A robot's shoulder housing is open on one side, where its reducer goes in. Design what closes it and holds the motor.

Measure from the housing's outer face. The housing has a 364 mm bore, an O-ring groove of 374 mm mean diameter in that face, and twelve M8 threads on 392 mm, evenly spaced, the first 15 degrees from the horizontal; the face is machined to 428 mm. Inside, the reducer ends 12 mm below the face. The motor's mounting face must stand 20 mm outside it, concentric with the bore, or the input gear runs out of true. The motor has a 180 mm square flange with 20 mm corner radii, a 114.3 mm spigot 3 mm long, and four M12 screws on 200 mm. It weighs 35 kg, is 280 mm long and gives 125 N m at peak.

The room behind is full of grease, which must be filled and drained from this side. Outside there is hose water. 60 a year.

The loads are small: the motor's weight at half its length is 35 x 9.81 x 0.14 = 48 N m. Concentricity and tightness decide the shape. I laser-cut a disc of mild steel 412 mm across, then mill both sides, which needs no tooling at 60 a year.

A 4 mm spigot fits the 364 mm bore with 0.04 mm of play, and stays 8 mm clear of the reducer. The motor's bore has the same play. The plate is 21 mm thick outside the housing; a seat 242 mm across is milled 1 mm into it, which clears the motor's corners and brings its face to 20 mm.

The M12 threads are blind, so no grease creeps along the screws. Under the seat there are 24 mm including the spigot; the drill's point ends at 21, which leaves 3. An O-ring groove round the motor's spigot closes that joint. Two M10 plug holes, at top and bottom, fill and drain the room.

The part in FreeCAD (millimetres):

```python
"""Shoulder plate. z = 0 is the housing's outer face, and z points to the motor."""

import math
import FreeCAD as App
import Part
from FreeCAD import Vector

LEAD_IN = 1
PILOT_PLAY = 0.04
TAP_DRILL = {3: 2.5, 4: 3.3, 6: 5, 8: 6.8, 10: 8.5, 12: 10.2, 16: 14, 20: 17.5}
CLEAR = {3: 3.4, 4: 4.5, 6: 6.6, 8: 9, 10: 11, 12: 13.5, 16: 17.5, 20: 22}
POINT = 0.3  # height of a drill's point, in diameters
GROOVE_W = 4
GROOVE_DEEP = 2.3
R2 = dict(flange=360)
PLATE_T, PLATE_SPIGOT, MOTOR_SEAT_D, MOTOR_SEAT_DEEP = 21, 4, 242, 1
MOTOR_THREAD = 15.2
MOTOR_DRILL = 18
BIG = dict(spigot=114.3, pcd=200)


def ring(count, pcd, start=0.0):
    """Places on a bolt circle."""
    turns = [math.radians(start + 360 * k / count) for k in range(count)]
    return [(pcd / 2 * math.cos(a), pcd / 2 * math.sin(a)) for a in turns]


def turned(z, *profile):
    """Revolves a profile of (radius, height above z) about the z axis."""
    points = [Vector(r, 0, z + h) for r, h in profile]
    face = Part.Face(Part.makePolygon(points + points[:1]))
    return face.revolve(Vector(0, 0, 0), Vector(0, 0, 1), 360)


def through(z, places, d, depth):
    """Plain holes, down from z."""
    return [Part.makeCylinder(d / 2, depth, Vector(x, y, z - depth)) for x, y in places]


def seal_groove(z, d):
    """Face groove for an O-ring of mean diameter d."""
    a, b = (d - GROOVE_W) / 2, (d + GROOVE_W) / 2
    return turned(z, (a, 0), (b, 0), (b, -GROOVE_DEEP), (a, -GROOVE_DEEP))


def motor_bolts(z, m):
    """Blind threads for the motor's screws."""
    thread, drill = 12 / 2, TAP_DRILL[12] / 2
    tool = turned(
        z,
        (0, 0),
        (thread, 0),
        (thread, -MOTOR_THREAD),
        (drill, -MOTOR_THREAD),
        (drill, -MOTOR_DRILL),
        (0, -MOTOR_DRILL - POINT * TAP_DRILL[12]),
    )
    return [tool.translated(Vector(x, y, 0)) for x, y in ring(4, m["pcd"], 45)]


def housing_bore(r):
    return r["flange"] + 4


def plate_bolts(r):
    return ring(12, housing_bore(r) + 28, 15)


def plate_plugs(r):
    return ring(2, housing_bore(r) - 50, 90)


r = R2
bore, top, seat = housing_bore(r), PLATE_T, PLATE_T - MOTOR_SEAT_DEEP

plate = Part.makeCylinder(bore / 2 + 24, PLATE_T)
pilot = bore / 2 - PILOT_PLAY / 2
spigot = turned(
    0,
    (0, 0),
    (pilot, 0),
    (pilot, LEAD_IN - PLATE_SPIGOT),
    (pilot - LEAD_IN, -PLATE_SPIGOT),
    (0, -PLATE_SPIGOT),
)
plate = plate.fuse(spigot).removeSplitter()

plate = plate.cut(through(top, [(0, 0)], MOTOR_SEAT_D, MOTOR_SEAT_DEEP)[0])

motor_pilot = (BIG["spigot"] + PILOT_PLAY) / 2
plate = plate.cut(turned(
    seat,
    (0, 0),
    (motor_pilot + LEAD_IN, 0),
    (motor_pilot, -LEAD_IN),
    (motor_pilot, -30),
    (0, -30),
))
plate = plate.cut(seal_groove(seat, BIG["spigot"] + 14))

holes = through(top, plate_bolts(r), CLEAR[8], 30)
holes += motor_bolts(seat, BIG)
holes += through(top, plate_plugs(r), 10, 30)
for hole in holes:
    plate = plate.cut(hole)

result = plate.removeSplitter()
Part.show(result)
```
